Where the 0.8 mm floor of a drone's sloping tube magazine meets a 4 mm end plate, something must tie the two together along the corner, because they only touch along an edge: the floor ends at the plate's inner face, and the plate's lower edge is level with the floor's top, 0.8 mm above the plane of its underside. Take the line where the plate's outer face meets the plane of the floor's underside, and measure down the slope from the floor's top edge: the plate has 3.3 mm holes at 18, 144, 252 and 378 mm, 6.3 mm above the line, and the floor has 3.3 mm holes at 36, 126, 270 and 360 mm, 8.5 mm inward from it. The floor carries 0.75 kg of tubes through landings on rough ground, outdoors, and the yearly need is 100.

Two faces at a right angle with a row of holes in each call for an angle. I cut it by laser from 1 mm 5052 sheet, which bends at an inside radius of 1 mm without cracking, and give it one bend.

It is 396 mm long, so the end rivets sit 18 mm from its ends. The leg on the plate is 13 mm and the leg under the floor 15 mm. Rivets in one leg are staggered against those in the other.

All holes lie on one 18 mm pitch, 21 to a leg. Four in each leg are 3.3 mm for rivets, and the other 17 are 6.5 mm and only save weight. They leave at least 2.2 mm to the free edge and stay clear of the bend. The free corners are rounded to 5 mm.

The model, in FreeCAD:

```python
"""Edge strip. Perforated angle that ties a floor to an end plate; its outer corner lies along x.

The origin is at the middle of its length; y runs inward under the floor, and z up the plate.
The line where the plate's outer face meets the plane of the floor's underside is at y = 1, z = 1, and the floor's top edge at x = 198."""

import math

import FreeCAD as App
import Part
from FreeCAD import Vector

HALF = 284  # inner face of each end plate from the middle
PLATE_T = 4
BED_N = 52
FLOOR_T = 0.8
FLOOR_N = BED_N - FLOOR_T
TOP_S = 709
STRIP_T, STRIP_L, STRIP_SIDE, STRIP_UNDER = 1, 396, 13, 15
STRIP_HOLES, STRIP_PITCH, STRIP_HOLE, STRIP_CORNER, RIVET_HOLE = 21, 18, 6.5, 5, 3.3
STRIP_S = [TOP_S - STRIP_L / 2 + STRIP_PITCH * (i - (STRIP_HOLES - 1) / 2) for i in range(STRIP_HOLES)]
SIDE_RIVETS, UNDER_RIVETS = (0, 7, 13, 20), (1, 6, 14, 19)
SIDE_ROW_N, UNDER_ROW_Y = 57.5, 279.5


def bent_angle(long, high, t):
    """The section of a sheet angle, outer corner at the origin, bent at a radius of one thickness."""
    c = 2 * t  # centre of the bend, in y and z
    inner = c - t * math.sqrt(0.5)
    outer = c - 2 * t * math.sqrt(0.5)
    under = Part.makePolygon([Vector(0, c, 0), Vector(0, long, 0), Vector(0, long, t), Vector(0, c, t)])
    inner_bend = Part.Arc(Vector(0, c, t), Vector(0, inner, inner), Vector(0, t, c)).toShape()
    side = Part.makePolygon([Vector(0, t, c), Vector(0, t, high), Vector(0, 0, high), Vector(0, 0, c)])
    outer_bend = Part.Arc(Vector(0, 0, c), Vector(0, outer, outer), Vector(0, c, 0)).toShape()
    return Part.Face(Part.Wire(under.Edges + [inner_bend] + side.Edges + [outer_bend]))


STRIP_MID = TOP_S - STRIP_L / 2
STRIP_Y, STRIP_N = HALF + PLATE_T + STRIP_T, FLOOR_N - STRIP_T

section = bent_angle(STRIP_UNDER, STRIP_SIDE, STRIP_T)
section.translate(Vector(-STRIP_L / 2, 0, 0))
strip = section.extrude(Vector(STRIP_L, 0, 0))

# free corners at both ends of the two legs
corners = [
    e for e in strip.Edges
    if abs(e.CenterOfMass.x) > STRIP_L / 2 - 0.01
    and (e.CenterOfMass.z > STRIP_SIDE - 0.01 or e.CenterOfMass.y > STRIP_UNDER - 0.01)
]
strip = strip.makeFillet(STRIP_CORNER, corners)

holes = []
for axis, row, rivets in (
    (Vector(0, 0, 1), Vector(0, STRIP_Y - UNDER_ROW_Y, 0), UNDER_RIVETS),
    (Vector(0, 1, 0), Vector(0, 0, SIDE_ROW_N - STRIP_N), SIDE_RIVETS),
):
    for i, s in enumerate(STRIP_S):
        radius = (RIVET_HOLE if i in rivets else STRIP_HOLE) / 2
        start = Vector(s - STRIP_MID, 0, 0) + row - axis * (2 * STRIP_T)
        holes.append(Part.makeCylinder(radius, 4 * STRIP_T, start, axis))

result = strip.cut(holes)
Part.show(result)
```
